Design the outboard half of a greased gearbox for a toy-sized car, 120,000 a year. In mm, x runs from the output axis toward the motor and z outboard from the seam. A 5.4 shaft passes through at x 0; its wheel puts up to 17 N on the outer bearing. A 2 mm steel pin at x 11.2 ends at z 10.6. Gears reach z 8.6 and a radius of 9.35 about the shaft. The motor, 20 across with flats 15 apart and a 6 mm pilot, butts at x 25.6. The other half has 1.8 mm pegs at (-8.5, ±8.8) and takes 2 mm tapping screws, heads 3.8 x 1.66, at (22.5, ±5.1). M3 screws pass at (20.5, ±8.65), clamping a flat bracket 12 wide on the outer face. An elastic strap's 4.4 x 5.6 eye hooks on at x 30. The wheel's hub, 9 in diameter, starts at z 11.4, and the deck lies 11.5 below the axis.

ABS moulded with 0.6 degrees of draft suits a thin box at this volume. Walls and floor are 1.3 mm. The box is 23 mm high, which leaves about 0.8 mm above and below the largest gear and lets it stand on the deck.

The outer face lies at z 10.3. A boss gives the shaft a bearing there 1.6 mm long, so 17 N makes 2 MPa; its wear has to be tested. The same thickness would barely hold the pin, so a round peg 4 mm in diameter stands 1.8 mm out from the face, and the pin's socket reaches up into it.

The tapping screws lie under the bracket. Their heads sink into recesses 1.9 mm deep, so that the bracket lies flat.

A neck runs on to x 36.7, cored to the motor's round and flats, which keeps the motor from turning. The strap's lug has a ramp on the motor side and a square face behind.

CAD program (CadQuery, mm):

```python
"""Gear case. The outboard half, with the nose tab and the peg that holds the pin's socket."""

import math
import cadquery as cq

DRAFT = 0.6
SLOPE = math.tan(math.radians(DRAFT))
SLIP = 0.05
PLAY = 0.2
END_PLAY = 0.1
M3_NUT = (5.5, 2.4)
BOX_NOSE, BOX_END, BOX_H, NOSE_R, BACK_R, EDGE_R = 11.2, 25.5, 23, 4, 0.8, 0.5
CASE_DEPTH, COVER_DEPTH = 10.3, 8.7
BOX_WALL, BOX_FLOOR = 1.3, 1.3
NECK_END, NECK_R = 36.7, 11.3
NOSE_TAB, NOSE_TAB_HOLE, NOSE_TAB_R = (5, 5, 2.8), 2.4, 0.6
PEG_D, PEG_H = 4, 1.8
LUG_X, LUG_L, LUG_W, LUG_H = 30, 2.2, 5, 2
MOUNT_X, MOUNT_D, MOUNT_BOSS = 20.5, 3.1, 5.2
NUT_ROOM = 0.1  # between the lower nut's flat and the deck
MOUNT_PITCH = BOX_H - M3_NUT[0] - 2 * NUT_ROOM
CORNER_HOLE, CORNER_HOLE_D = (23.7, 9), 1.7
BOX_SCREW = (22.5, 5.1)
SCREW_BOSS, SCREW_PAD, HEAD_ROOM, HEAD_DEPTH = 4.2, 5.6, 4, 1.9
SCREW_CLEAR = 2.1
DOWEL = (-8.5, 8.8)
DOWEL_D = 1.8
DOWEL_BOSS = 3.9
SHAFT_BOSS, PIN_BOSS = 7.8, 4.4
PIN_D, PIN_L, PIN_Z, PIN_ROOM = 2, 18, -7.4, 0.5
SHAFT_D = 5.4
MODULE = 0.5
FIRST_TEETH = 9
IDLER_TEETH = 36
CLOSED_UP = 0.05  # the play of the bores opens the meshes again under load
PIN_X = MODULE * (FIRST_TEETH + IDLER_TEETH) / 2 - CLOSED_UP
CROWN_Z = (-4.5, -4.2, -2.8, 2.8)  # hub, disc, pinion
IDLER_Z = (-2.3, 0.4, 2.3, 5.3)  # hub, wheel, pinion
SECOND_Z = (CROWN_Z[3] + END_PLAY, 3.2, 5, 8.6)  # hub, wheel, pinion
OUTPUT_Z = (IDLER_Z[3] + END_PLAY, SECOND_Z[3])
CAN_D = 20
CAN_AF = 15
MOTOR_PILOT = (6, 1.6)
MOTOR_PLAY = 0.1


def both(x, y):
    """A place and its twin across the x axis."""
    return [(x, y), (x, -y)] if y else [(x, 0)]


def drafted_pin(diameter, depth):
    """A core pin that stands on z = 0 and has that diameter at its tip."""
    return cq.Solid.makeCone(diameter / 2 + depth * SLOPE, diameter / 2, depth)


def placed(solid, places):
    """Copies of a solid at the given places."""
    return cq.Workplane("XY").pushPoints(places).eachpoint(lambda loc: solid.moved(loc))


def housing_half(depth, shaft_boss, pin_boss):
    """What case and cover share. The seam is z = 0; the bosses end at the given heights."""
    floor = depth - BOX_FLOOR
    middle = (BOX_END - BOX_NOSE) / 2
    plan = (
        cq.Sketch()
        .push([(middle, 0)])
        .rect(BOX_NOSE + BOX_END, BOX_H)
        .reset()
        .vertices("<X")
        .fillet(NOSE_R)
        .reset()
        .vertices(">X")
        .fillet(BACK_R)
        .reset()
    )
    half = (
        cq.Workplane("XY")
        .placeSketch(plan)
        .extrude(depth, taper=DRAFT)
        .faces(">Z")
        .edges()
        .fillet(EDGE_R)
    )

    # Neck, cored to the can's flats, and the notch for the motor's pilot
    neck_start = BOX_END - BOX_WALL
    neck = (
        cq.Workplane("XZ")
        .polyline([
            (neck_start, 0),
            (NECK_END, 0),
            (NECK_END - COVER_DEPTH * SLOPE, COVER_DEPTH),
            (neck_start, COVER_DEPTH),
        ])
        .close()
        .extrude(BOX_H / 2, both=True)
        .intersect(
            cq.Workplane("YZ", origin=(neck_start - 1, 0, 0))
            .circle(NECK_R)
            .extrude(NECK_END - neck_start + 2)
        )
    )
    flat = CAN_AF / 2 + MOTOR_PLAY
    core = (
        cq.Workplane("XZ")
        .polyline([
            (BOX_END - flat * SLOPE, -flat),
            (NECK_END + 1, -flat),
            (NECK_END + 1, flat),
            (BOX_END + flat * SLOPE, flat),
        ])
        .close()
        .extrude(BOX_H / 2, both=True)
        .intersect(
            cq.Workplane("YZ", origin=(BOX_END - 1, 0, 0))
            .circle(CAN_D / 2 + MOTOR_PLAY)
            .extrude(NECK_END)
        )
    )
    pilot = (
        cq.Workplane("YZ", origin=(BOX_END - 2 * BOX_WALL, 0, 0))
        .circle((MOTOR_PILOT[0] + MOTOR_PLAY) / 2)
        .extrude(3 * BOX_WALL)
    )
    half = half.union(neck).cut(core).cut(pilot)

    # Gear room
    room = (
        cq.Sketch()
        .push([(middle, 0)])
        .rect(BOX_NOSE + BOX_END - 2 * BOX_WALL, BOX_H - 2 * BOX_WALL)
        .reset()
        .push(both(*DOWEL))
        .circle(DOWEL_BOSS / 2, mode="s")
        .reset()
        .push(both(MOUNT_X, MOUNT_PITCH / 2))
        .circle(MOUNT_BOSS / 2, mode="s")
        .reset()
        .push(both(*BOX_SCREW))
        .circle(SCREW_BOSS / 2, mode="s")
        .reset()
        .push(
            both(MOUNT_X + BOX_H / 2, BOX_SCREW[1] + BOX_H / 2)
            + both(DOWEL[0] - BOX_H / 2, DOWEL[1] + BOX_H / 2)
        )
        .rect(BOX_H, BOX_H, mode="s")
        .reset()
        .clean()
    )
    half = half.cut(cq.Workplane("XY").placeSketch(room).extrude(floor, taper=DRAFT))
    for x, diameter, end in ((0, SHAFT_BOSS, shaft_boss), (PIN_X, PIN_BOSS, pin_boss)):
        cone = cq.Solid.makeCone(
            diameter / 2,
            diameter / 2 + (depth - end) * SLOPE,
            depth - end - EDGE_R,
            cq.Vector(x, 0, end),
        )
        half = half.union(cq.Workplane(obj=cone))

    # Lug for the strap: a ramp toward the motor, a square face toward the nose
    lug = (
        cq.Workplane("XY", origin=(LUG_X + LUG_L / 2, 0, COVER_DEPTH))
        .rect(LUG_L, LUG_W)
        .extrude(LUG_H, taper=DRAFT)
        .faces(">Z")
        .edges(">X")
        .chamfer(LUG_L / 2)
    )
    half = half.union(lug)

    for places, diameter in (
        ([(0, 0)], SHAFT_D + PLAY),
        (both(MOUNT_X, MOUNT_PITCH / 2), MOUNT_D),
        (both(*CORNER_HOLE), CORNER_HOLE_D),
    ):
        half = half.cut(placed(drafted_pin(diameter, depth), places))
    return half


boss = OUTPUT_Z[1] + END_PLAY
screw_hole = drafted_pin(SCREW_CLEAR, CASE_DEPTH)
mount_hole = drafted_pin(MOUNT_D, CASE_DEPTH)
dowel_hole = drafted_pin(DOWEL_D, CASE_DEPTH - BOX_FLOOR)

tab_length = NOSE_TAB[0] + BOX_WALL / 2
tab = (
    cq.Sketch()
    .push([(-BOX_NOSE - NOSE_TAB[0] + tab_length / 2, 0)])
    .rect(tab_length, NOSE_TAB[1])
    .reset()
    .vertices("<X")
    .fillet(NOSE_TAB_R)
    .reset()
)
peg = (
    cq.Workplane("XY", origin=(PIN_X, 0, CASE_DEPTH))
    .circle(PEG_D / 2)
    .extrude(PEG_H, taper=DRAFT)
)
screw_pad = cq.Solid.makeCone(
    SCREW_PAD / 2 - 0.2,
    SCREW_PAD / 2,
    HEAD_DEPTH,
    cq.Vector(0, 0, CASE_DEPTH - 1 - HEAD_DEPTH),
)
head_room = (
    cq.Workplane("XY", origin=(0, 0, CASE_DEPTH))
    .pushPoints(both(*BOX_SCREW))
    .circle(HEAD_ROOM / 2)
    .extrude(-HEAD_DEPTH)
)
tab_hole = (
    cq.Workplane("XY", origin=(-BOX_NOSE - NOSE_TAB[0] / 2, 0, 0))
    .circle(NOSE_TAB_HOLE / 2)
    .extrude(CASE_DEPTH, both=True)
)
pin_socket = (
    cq.Workplane("XY", origin=(PIN_X, 0, 0))
    .circle((PIN_D + SLIP) / 2)
    .extrude(PIN_Z + PIN_L + PIN_ROOM)
)

case = (
    housing_half(CASE_DEPTH, boss, boss)
    .union(cq.Workplane("XY").placeSketch(tab).extrude(NOSE_TAB[2], taper=DRAFT))
    .union(peg)
    .union(placed(screw_pad, both(*BOX_SCREW)))
    .cut(placed(screw_hole, both(*BOX_SCREW)))
    .cut(head_room)
    .cut(placed(mount_hole, both(MOUNT_X, MOUNT_PITCH / 2)))
    .cut(tab_hole)
    .cut(pin_socket)
    .cut(placed(dowel_hole, both(*DOWEL)))
)

result = case
```
